Design the long side cover of a low transfer cart. It hides wheels and drives, and comes off for service. Datum: the cart's middle, at floor level.

Requirements:
- Cover the side over the frame's 2,400 length, from the beam's lower flange (upper face at z 517) down to no less than 100 above the floor.
- Screw to posts with M8 threads at x ±1,168 (z 138 and 490) and x ±410 (z 152 and 476).
- Show the owner's wheel emblem, up to 400 wide, centred at x -830 and x 770, z 342. It must not wear off.
- Let air reach the underside.
- One person should be able to take it off: at most 25 kg.
- It carries no load but knocks. The same piece serves both sides of the cart. 120 a year.

The 25 kg limit and the knocks settle the sheet. In 3 mm S235 a plate 2,400 x 397 weighs about 21 kg after its cut-outs. It spans z 120 to 517. It is a flat laser blank, with no folds.

Cutting the emblem right through answers two needs at once: it can't wear off, and it airs the underside. A through-cut needs bridges, or the middle of the wheel would fall out. The curved slots therefore stop short of each other, and the narrowest bridge, beside the window at the top, is 9 mm wide.

Eight 9 mm holes give the M8 screws play against the posts. They are placed evenly about the cart's middle, but the emblems are not. On the other side of the cart the blank is turned over, and because it is flat, that costs nothing.

CAD program (CadQuery, mm):

```python
"""Side skirt, lying flat: x forward from the cart's middle, y up from the sheet's middle, which is 318.5 above the floor."""

import math

import cadquery as cq

SIDES = (-1, 1)  # rear and front, or lower and upper
CLEAR = {3: 3.2, 4: 4.5, 5: 5.5, 6: 6.6, 8: 9, 10: 11, 12: 13.5, 16: 17.5, 20: 22}  # clearance holes for metric screws, by screw size
LENGTH = 2400
DECK_Z = 720
DECK_T = 12
CHANNEL_H = 200
CHANNEL_T = 9
BEAM_TOP = DECK_Z - DECK_T
BEAM_FOOT = BEAM_TOP - CHANNEL_H
SKIRT_T, SKIRT_FOOT, SKIRT_TOP = 3, 120, BEAM_FOOT + CHANNEL_T
SKIRT_H, SKIRT_Z = SKIRT_TOP - SKIRT_FOOT, (SKIRT_TOP + SKIRT_FOOT) / 2
POST_Z = (BEAM_FOOT + SKIRT_FOOT) / 2
CORNER_INSET, CORNER_SPREAD, POST_AT, POST_SPREAD = 32, 176, 410, 162  # the skirts' screws
EMBLEM_X, EMBLEM_Z, EMBLEM_EYE = (-830, 770), 342, 74
EMBLEM_TOP, EMBLEM_WINDOW = 112, (96, 43)
EMBLEM_SHOULDER = [(57, 112), (190, 112), (190, 60), (163, 43), (159, 51), (181, 65), (181, 103), (57, 103)]
EMBLEM_ARCS = [(155, 164, -43, 12), (155, 164, -88, -47), (92, 121, -87, 5)]  # radii and angles on the right half


def polar(radius, angle):
    return radius * math.cos(math.radians(angle)), radius * math.sin(math.radians(angle))


def sector(inner, outer, start, end):
    middle = (start + end) / 2
    return (
        cq.Workplane("XY")
        .moveTo(*polar(inner, start))
        .lineTo(*polar(outer, start))
        .threePointArc(polar(outer, middle), polar(outer, end))
        .lineTo(*polar(inner, end))
        .threePointArc(polar(inner, middle), polar(inner, start))
        .close()
        .extrude(SKIRT_T)
    )


def skirt_screws(span):
    """Along the skirt and above the floor."""
    return [(i * along, POST_Z + j * spread) for along, spread in ((span / 2 - CORNER_INSET, CORNER_SPREAD), (POST_AT, POST_SPREAD)) for i in SIDES for j in SIDES]


def skirt(length, span):
    return (
        cq.Workplane("XY")
        .rect(length, SKIRT_H)
        .pushPoints([(x, z - SKIRT_Z) for x, z in skirt_screws(span)])
        .circle(CLEAR[8] / 2)
        .extrude(SKIRT_T)
    )


def emblem():
    """A wheel under its bracket, cut right through the sheet; it also airs the underside."""
    slots = cq.Workplane("XY").polyline(EMBLEM_SHOULDER).close().extrude(SKIRT_T)
    for arc in EMBLEM_ARCS:
        slots = slots.union(sector(*arc))
    eye = cq.Workplane("XY").circle(EMBLEM_EYE / 2).extrude(SKIRT_T)
    window = cq.Workplane("XY").center(0, EMBLEM_TOP - EMBLEM_WINDOW[1] / 2).rect(*EMBLEM_WINDOW).extrude(SKIRT_T)
    return slots.mirror("YZ", union=True).union(eye).union(window)


sheet = skirt(LENGTH, LENGTH)
for x in EMBLEM_X:
    sheet = sheet.cut(emblem().translate((x, EMBLEM_Z - SKIRT_Z, 0)))

result = sheet
```
